One motor on each side of a rover drives two wheels through two toothed belts, and both belts start from this pulley. We need two a year.

Belts: 5 mm pitch, round teeth, 12 mm wide, 44 teeth on this pulley, running side by side with their middles 15 mm apart. Either belt may pull the full 630 N, which is 22 N m.

It slides onto a steel hub from outside. Datum is the hub's outer end face. From there a hexagon, 36 mm across flats, runs 26.5 mm back toward the gearbox. The end face has two tapped 1/4-20 holes on a 30 mm circle, in line with two corners of the hexagon. The 17 mm motor shaft sticks out through the middle. The inner belt's middle lies 17.5 mm behind the datum. The pulley must come off with a hex key, without disturbing the hub.

About 20 teeth are in mesh, so 630 N comes to some 31 N a tooth, which PETG bears. Printing also gives the hexagonal pocket without broaching.

Three 2 mm flanges, 76 mm across, part two 13 mm tracks; the whole is 32 mm long. The pocket is 26 mm deep and 36.2 mm across flats, 0.1 mm of play a side. Spread over six flats of that depth, 22 N m presses at about 4 MPa. At the corners 11 mm of plastic remains under the tooth grooves.

A 6 mm web closes the outer end and rests on the hub's face, which sets the belts' planes. Its two holes are 8.2 mm, for 8 mm steel sleeves. The screws tighten on the sleeves, so the plastic is not squeezed and the clamp does not creep away. A chamfer at the pocket's mouth helps it onto the hub.

The part in FreeCAD (millimetres):

```python
"""Motor pulley. z = 0 is its inner end, toward the gearbox, and z points outward; the brief's datum, the hub's outer end face, lies at z = 26."""

import math
import FreeCAD as App
import Part
from FreeCAD import Vector

PITCH = 5
BELT_LAND = 0.57
GROOVE_R, GROOVE_DEEP, GROOVE_MOUTH = 1.7, 2.2, 3.9
MOTOR_TEETH = 44
MOTOR_FLANGE_D = 76
FLANGE_T, TRACK_W, FLANGE_BEVEL, PRINT_PLAY = 2, 13, 0.5, 0.2
TRACK_PITCH = FLANGE_T + TRACK_W
MOTOR_PULLEY_L = 2 * TRACK_PITCH + FLANGE_T
DRIVE_HEX = 36
DRIVE_HUB_CHAMFER = 0.5
DRIVE_PCD = 30
PULLEY_WEB = 6
SLEEVE_D = 8
OUT_D = 17


def pitch_radius(teeth):
    return teeth * PITCH / (2 * math.pi)


def toothed_track(teeth):
    radius = pitch_radius(teeth) - BELT_LAND
    centre = radius + GROOVE_R - GROOVE_DEEP
    # The groove's flanks widen from its round bottom and end on the outer circle
    slope = (GROOVE_MOUTH / 2 - GROOVE_R) / (GROOVE_DEEP - GROOVE_R)
    a = 1 + slope**2
    b = centre + slope * GROOVE_R
    c = centre**2 + GROOVE_R**2 - radius**2
    t = (-b + math.sqrt(b**2 - a * c)) / a
    mouth_x, mouth_y = centre + t, GROOVE_R + slope * t

    def turned(x, y, angle):
        return Vector(x * math.cos(angle) - y * math.sin(angle), x * math.sin(angle) + y * math.cos(angle), 0)

    step = 2 * math.pi / teeth
    edges = []
    for i in range(teeth):
        angle = i * step
        p1 = turned(mouth_x, -mouth_y, angle)
        p2 = turned(centre, -GROOVE_R, angle)
        bottom = turned(centre - GROOVE_R, 0, angle)
        p3 = turned(centre, GROOVE_R, angle)
        p4 = turned(mouth_x, mouth_y, angle)
        land = turned(radius, 0, angle + step / 2)
        p5 = turned(mouth_x, -mouth_y, (i + 1) % teeth * step)
        edges += [
            Part.LineSegment(p1, p2).toShape(),
            Part.Arc(p2, bottom, p3).toShape(),
            Part.LineSegment(p3, p4).toShape(),
            Part.Arc(p4, land, p5).toShape(),
        ]
    return Part.Face(Part.Wire(edges))


def flanges(across, count):
    """Section of a pulley's flanges, bevelled toward the belts."""
    sections = []
    for k in range(count):
        low, high, r = k * TRACK_PITCH, k * TRACK_PITCH + FLANGE_T, across / 2
        points = [(0, low), (r - 3, low), (r, low + FLANGE_BEVEL * (k > 0)), (r, high - FLANGE_BEVEL * (k < count - 1)), (r - 3, high), (0, high), (0, low)]
        sections.append(Part.Face(Part.makePolygon([Vector(x, 0, z) for x, z in points])))
    return sections


def hexagon(across_flats):
    """Corners on y."""
    r = across_flats / 2 / math.cos(math.pi / 6)
    angles = [math.radians(30 + 60 * i) for i in range(6)]
    points = [Vector(r * math.cos(a), r * math.sin(a), 0) for a in angles]
    return Part.Face(Part.makePolygon(points + points[:1]))


pulley = toothed_track(MOTOR_TEETH).extrude(Vector(0, 0, MOTOR_PULLEY_L))
discs = [s.revolve(Vector(0, 0, 0), Vector(0, 0, 1), 360) for s in flanges(MOTOR_FLANGE_D, 3)]
pulley = pulley.multiFuse(discs).removeSplitter()
pulley = pulley.cut(hexagon(DRIVE_HEX + PRINT_PLAY).extrude(Vector(0, 0, MOTOR_PULLEY_L - PULLEY_WEB)))

hex_mouth = [e for e in pulley.Edges if isinstance(e.Curve, Part.Line) and abs(e.CenterOfMass.z) < 1e-4]
pulley = pulley.makeChamfer(DRIVE_HUB_CHAMFER, hex_mouth)

pulley = pulley.cut(Part.makeCylinder(OUT_D / 2 + PRINT_PLAY, MOTOR_PULLEY_L + 2, Vector(0, 0, -1)))
for y in (DRIVE_PCD / 2, -DRIVE_PCD / 2):
    pulley = pulley.cut(Part.makeCylinder((SLEEVE_D + PRINT_PLAY) / 2, MOTOR_PULLEY_L + 2, Vector(0, y, -1)))

result = pulley
Part.show(result)
```
